The last pinion before the output of a model-car servo carries the highest tooth force in the train. Datum: its lower end, z 0.

- Output gear: hardened steel, 41 teeth, module 0.4, 20 degrees, shift -0.4, at z -0.05 to 3.55, axis 10.8 mm away. Ratio 41:13.
- Input: a steel wheel at z 3.95 to 6.15, pressed on from above, its hole made to suit. It brings 0.46 N m at stall.
- Both turn on a fixed, greased pin of hardened steel, 1.78 mm across, at up to 265 rpm.
- A bronze gear's end at z -0.05 and a brass bush at z 6.2 limit the float.
- Opposite the output, a hub 9.3 mm across stands 8.55 mm away.
- It drops over the pin lower end first. Yearly quantity 30,000.

With 13 teeth of module 0.4 the pitch radius is 2.6 mm, so 0.46 N m makes about 176 N at the teeth. The full teeth overlap the output gear by 3.35 mm, or 53 N on each millimetre. That calls for 16MnCr5 with case-hardened teeth. A shift of +0.4 strengthens their roots, and the 6.32 mm tip circle still clears the neighbouring hub by 0.7 mm.

The 1.8 mm bore is reamed and left soft, since it is too small to hone after hardening. It runs the full 6.15 mm, so the sideways load is spread along the pin.

The top 2.2 mm of the teeth is turned down to 5.5 mm. The wheel presses on there and rests on the shoulder. The lower end has a cone outside to enter the output gear's teeth, and a lead-in inside for the pin.

The part in CadQuery (millimetres):

```python
"""Pinion 3."""

from math import acos, cos, pi, radians, sin, tan
import cadquery as cq

LEAD_IN, BREAK = 0.3, 0.1

PRESSURE_ANGLE = 20
MODULE, TEETH, SHIFT, BACKLASH = 0.4, 13, 0.4, 0.02
PITCH_D = MODULE * TEETH
TIP_D = PITCH_D + 2 * MODULE * (1 + SHIFT)
ROOT_D = TIP_D - 4.5 * MODULE
MIDDLE_BORE = 1.8
FLANGE_T = 0.3
END_PLAY, FACE_GAP, THRUST_CONE = 0.05, 0.4, 0.2
WHEEL_1_B, WHEEL_2_B, WHEEL_3_B, OUTPUT_B = 1.3, 1.5, 2.2, 3.6
GEAR_1_Z = FLANGE_T + END_PLAY
WHEEL_2_Z = GEAR_1_Z + WHEEL_1_B + FACE_GAP
GEAR_3_Z = WHEEL_2_Z + WHEEL_2_B + FACE_GAP
OUTPUT_TOP = GEAR_3_Z - END_PLAY + OUTPUT_B  # upper face of the output gear and of wheel 2's hub
WHEEL_3_Z = OUTPUT_TOP + FACE_GAP
TRAIN_TOP = WHEEL_3_Z + WHEEL_3_B
SEAT_3_D = 5.5
PINION_3_L = TRAIN_TOP - GEAR_3_Z


def polar(radius, angle):
    return radius * cos(angle), radius * sin(angle)


def flank_angle(radius):
    """Half of the angle that a tooth fills at this radius."""
    alpha = radians(PRESSURE_ANGLE)
    roll = acos(min(1, PITCH_D / 2 * cos(alpha) / radius))
    at_pitch = (pi / 2 + 2 * SHIFT * tan(alpha) - BACKLASH / MODULE) / TEETH
    return at_pitch + (tan(alpha) - alpha) - (tan(roll) - roll)


def gear_outline(top_d):
    """Involute teeth, one of them on +x. top_d sets the diameter over their tips."""
    root, tip = ROOT_D / 2, top_d / 2
    base = PITCH_D / 2 * cos(radians(PRESSURE_ANGLE))
    middle = (base + tip) / 2
    pitch = 2 * pi / TEETH

    def on_flank(radius, side, k):
        return polar(radius, k * pitch + side * flank_angle(radius))

    outline = cq.Workplane("XY").moveTo(*on_flank(root, -1, 0))
    for k in range(TEETH):
        outline = (
            outline.lineTo(*on_flank(base, -1, k))
            .threePointArc(on_flank(middle, -1, k), on_flank(tip, -1, k))
            .threePointArc(on_flank(tip, 0, k), on_flank(tip, 1, k))
            .threePointArc(on_flank(middle, 1, k), on_flank(base, 1, k))
            .lineTo(*on_flank(root, 1, k))
            .threePointArc(polar(root, (k + 0.5) * pitch), on_flank(root, -1, (k + 1) % TEETH))
        )
    return outline.close()


def round_body(profile):
    """A solid about z from its (diameter, z) corners."""
    return (
        cq.Workplane("XZ")
        .polyline([(d / 2, z) for d, z in profile])
        .close()
        .revolve(360, (0, 0, 0), (0, 1, 0))
    )


def pinion_profile(length, seat_d, seat_l):
    """(diameter, z) of a pinion's outside from z = 0 up; the seat for its wheel lies at the top.
    Both ends are coned to below the root: the teeth slide into mesh, and only a plain ring takes thrust."""
    end_d = ROOT_D - BREAK
    return [
        (end_d, 0),
        (TIP_D, THRUST_CONE),
        (TIP_D, length - seat_l),
        (seat_d, length - seat_l),
        (seat_d, length - THRUST_CONE),
        (end_d, length),
    ]


length = PINION_3_L

body = round_body([(0, 0), *pinion_profile(length, SEAT_3_D, WHEEL_3_B), (0, length)])
teeth = gear_outline(TIP_D + 0.02).extrude(length)

result = (
    body.intersect(teeth)
    .cut(cq.Workplane("XY").circle(MIDDLE_BORE / 2).extrude(length))
    .faces("<Z")
    .edges(cq.selectors.RadiusNthSelector(0))
    .chamfer(LEAD_IN)
)
```
